This is the body of the robot's base joint; the shoulder hangs on its side. Front face z = 0, x toward the shoulder.

- Front: a reducer with a ø147.96 pilot, 20 deep, and sixteen M8 on ø163.
- Inside: the drive, ø144 to z 162, then a board 130 wide at z 201. Its motor leads loop out to x −100. Cables leave toward the shoulder.
- Side: the shoulder's flange, a ø163.9 spigot 19.5 long with a ø180 rim. Its axis is at z 106, the mouth at x 114. Eight M6 and eight 10 mm dowels enter radially, under a rubber band on ø180.
- Back: a cap on a 4 mm sponge strip. The strip's sloping seat runs from z 155 at x −128 to z 215 at x 92, and the cap's rim stands 2.8 above it. M4 at (56, ±56, 202) and (−115.5, 0, 155).

Shoulder torque is 1,146 N m, peak 1,960. 150 yearly, painted.

Two crossing barrels with a hollow inside suit a casting, and 150 a year suits sand: one core forms the whole cavity. The alloy is A356. Both joint faces are milled, the holes drilled in a jig, and the outside painted.

The barrel is ø184 with 6 mm walls. On the side away from the shoulder it bulges 36 mm, which gives the motor leads their bend. The front thickens to an 18 mm ring, 24 deep, for the ø148 pilot bore and the M8 threads.

The spout ends in a ø164 socket, 20 deep, with an 8 mm wall. Dowels carry the torque: 1,960 / (8 × 0.082) = 3.0 kN each, about 39 MPa on the wall before tilt adds to it. Their holes are reamed through housing and flange together, so that all eight bear. A lip behind the ø180 seat keeps the band in place.

The back is cut on the cap's slope, with three inside bosses for its screws.

CAD program (CadQuery, mm):

```python
"""J1 housing."""

import cadquery as cq

PITCH = {4: 0.7, 8: 1.25}
CORE = {4: 3.3, 8: 6.8}
CLEAR = {6: 6.6}
FLUSH = 0.4  # a countersunk head lies this far under the face
LEAD_IN = 0.5  # chamfer on seats and spigots
UP = (0, 0, 1)
DOWN = (0, 0, -1)
AFT = (1, 0, 0)

# z runs from the barrel's front face toward the cap, and the spout points along x.
BARREL = 184
BULGE = 36  # the barrel is drawn out this far on the side away from the spout, for plugs and cable
CHIN = 62  # where the bulge begins
LENGTH = 235  # front face to the top of the cap
WALL = 6
CAP_LOW = 155  # the slanted seam of the cap, at the bulge
CAP_HIGH = 215  # and over the spout
CAP_SCREW = 4
SOCKET = 164  # bore of the spout that this joint's output goes into
SOCKET_DEPTH = 20
RADIAL = (6, 20, 8)  # thread, length, count
PINS = (10, 20)  # diameter and length of the dowels between the radial screws, which carry the joint's torque and tilt in shear
FLANGE = 12  # thickness of the reducer's flange
BOLTS = (8, 20, 16, 163)  # thread, length, count, circle
BORE = 148
RING = 24  # depth of the barrel's thick front ring

DOWEL_SET_BACK = 1.2  # the dowels lie this much deeper in the socket than the screws, clear of the flange's web
DOWEL_PRESS = 0.02
BAND = 2
BAND_LIP = 1.8
HEIGHT, REACH, ROOT, BLEND = 106, 114, 170, 6
SPIGOT = 36


def revolved(profile, plane=cq.Plane.XY()):
    """The solid of a closed (radius, z) profile about the plane's z axis."""
    body = cq.Workplane("XZ").polyline(profile).close().revolve(360, (0, 0, 0), (0, 1, 0))
    return cq.Workplane(obj=body.val().moved(cq.Location(plane)))


def tapped(at, along, thread, depth):
    r, mouth = CORE[thread] / 2, thread / 2
    end = depth + 2 * PITCH[thread]
    profile = [(0, 0), (mouth, 0), (mouth, depth), (r, depth), (r, end), (0, end + 0.6 * r)]
    return revolved(profile, cq.Plane(at, normal=along))


def seam_z(x):
    return CAP_HIGH + (x - BARREL / 2) * (CAP_HIGH - CAP_LOW) / (BARREL + BULGE)


def barrel_body(inset, z0, z1):
    """The barrel with its bulge, which rises out of it over a conical chin."""
    r, chin = BARREL / 2 - inset, CHIN + inset
    return (
        cq.Workplane("XY", origin=(-BULGE / 2, 0, z0))
        .slot2D(BULGE + 2 * r, 2 * r)
        .extrude(z1 - z0)
        .cut(revolved([(r, z0 - 1), (2 * r, z0 - 1), (2 * r, chin + 0.45 * r), (r, chin)]))
    )


def boss_d():
    return 3 * CAP_SCREW + 3


def cap_points():
    """The tops of the three bosses that the cap is screwed to."""
    r = BARREL / 2 - WALL - boss_d() / 2 + 1
    places = [(r * 0.5**0.5, side * r * 0.5**0.5) for side in (1, -1)] + [(-BULGE - r, 0)]
    return [(x, y, round(seam_z(x)) - 3) for x, y in places]


def shell_skin():
    """Barrel and spout with the blend between them."""
    spout = cq.Workplane(plane).workplane(offset=1).circle(ROOT / 2).extrude(REACH - 1)
    return (
        barrel_body(0, 0, LENGTH)
        .union(spout)
        .edges()
        .filter(lambda e: e.geomType() == "BSPLINE" and e.BoundingBox().xmin > 0)
        .fillet(BLEND)
    )


def collar_profile():
    """The seat of the sealing band on a short spout, with its lip."""
    barrel, start = BARREL / 2, REACH - SOCKET_DEPTH + 1.5
    seat = barrel - BAND
    return [
        (ROOT / 2 - 2, barrel - 10),
        (seat + BAND_LIP, barrel - 2),
        (seat + BAND_LIP, start - 0.3),
        (seat, start),
        (seat, REACH),
        (ROOT / 2 - 2, REACH),
    ]


def shell_room():
    """The cored inside, run out through the front, the seam and the spout."""
    r = BARREL / 2 - 1
    room = (
        barrel_body(WALL, 1, LENGTH)
        .union(cq.Workplane(plane).workplane(offset=1).circle(ROOT / 2 - WALL).extrude(REACH + SPIGOT))
        .cut(revolved([(0, -1), (r, -1), (r, RING + 8), (BORE / 2, RING), (0, RING)]))
        .union(cq.Workplane("XY", origin=(0, 0, -1)).circle(BORE / 2).extrude(RING + 7))
    )
    boss_r = boss_d() / 2 + 1
    for p in cap_points():
        boss = [(0, -6 * CAP_SCREW), (boss_r, -4.5 * CAP_SCREW), (boss_r, 0), (0, 0)]
        room = room.cut(revolved(boss, cq.Plane(p)))
    return room


plane = cq.Plane((0, 0, HEIGHT), xDir=UP, normal=AFT)
casting = shell_skin().union(revolved(collar_profile(), plane))

# The slanted seam of the cap
slope = seam_z(1) - seam_z(0)
seam_plane = cq.Plane((0, 0, seam_z(0)), xDir=(1, 0, slope), normal=(-slope, 0, 1))
casting = casting.cut(cq.Workplane(seam_plane).rect(600, 600).extrude(200))

casting = casting.cut(shell_room())
casting = casting.cut(revolved([(0, 0), (BORE / 2 + LEAD_IN, 0), (BORE / 2, LEAD_IN), (0, LEAD_IN)]))

# The socket in the spout
r = SOCKET / 2
casting = casting.cut(
    revolved(
        [(0, REACH - SOCKET_DEPTH), (r, REACH - SOCKET_DEPTH), (r, REACH - LEAD_IN), (r + LEAD_IN, REACH), (0, REACH)],
        plane,
    )
)

# Tapped holes for the reducer's flange and for the cap
thread, length, count, bolt_circle = BOLTS
flange = tapped((bolt_circle / 2, 0, 0), UP, thread, length - FLANGE + thread + 2)
for k in range(count):
    casting = casting.cut(flange.rotate((0, 0, 0), (0, 0, 1), 360 / count * (k + 0.5)))
for p in cap_points():
    casting = casting.cut(tapped(p, DOWN, CAP_SCREW, 2.5 * CAP_SCREW))

# Countersunk screws and dowels in turn through the socket's wall, under the sealing band
seat, z, count = BARREL - 2 * BAND, REACH - SOCKET_DEPTH / 2, RADIAL[2]
depth = (seat - SOCKET) / 2 + 1.5
r, sink = CLEAR[RADIAL[0]] / 2, 2.24 * RADIAL[0] + 2 * FLUSH
screw = revolved(
    [(0, 0), (sink / 2, 0), (r, sink / 2 - r), (r, depth), (0, depth + 0.6 * r)],
    cq.Plane((z, 0, HEIGHT + seat / 2), normal=DOWN),
)
r = (PINS[0] - DOWEL_PRESS) / 2
dowel = revolved(
    [(0, 0), (r, 0), (r, depth), (0, depth + 0.6 * r)],
    cq.Plane((z - DOWEL_SET_BACK, 0, HEIGHT + seat / 2), normal=DOWN),
)
for k in range(count):
    casting = casting.cut(screw.rotate((0, 0, HEIGHT), (1, 0, HEIGHT), 360 / count * (k + 0.5)))
    casting = casting.cut(dowel.rotate((0, 0, HEIGHT), (1, 0, HEIGHT), 360 / count * k))

result = casting
```
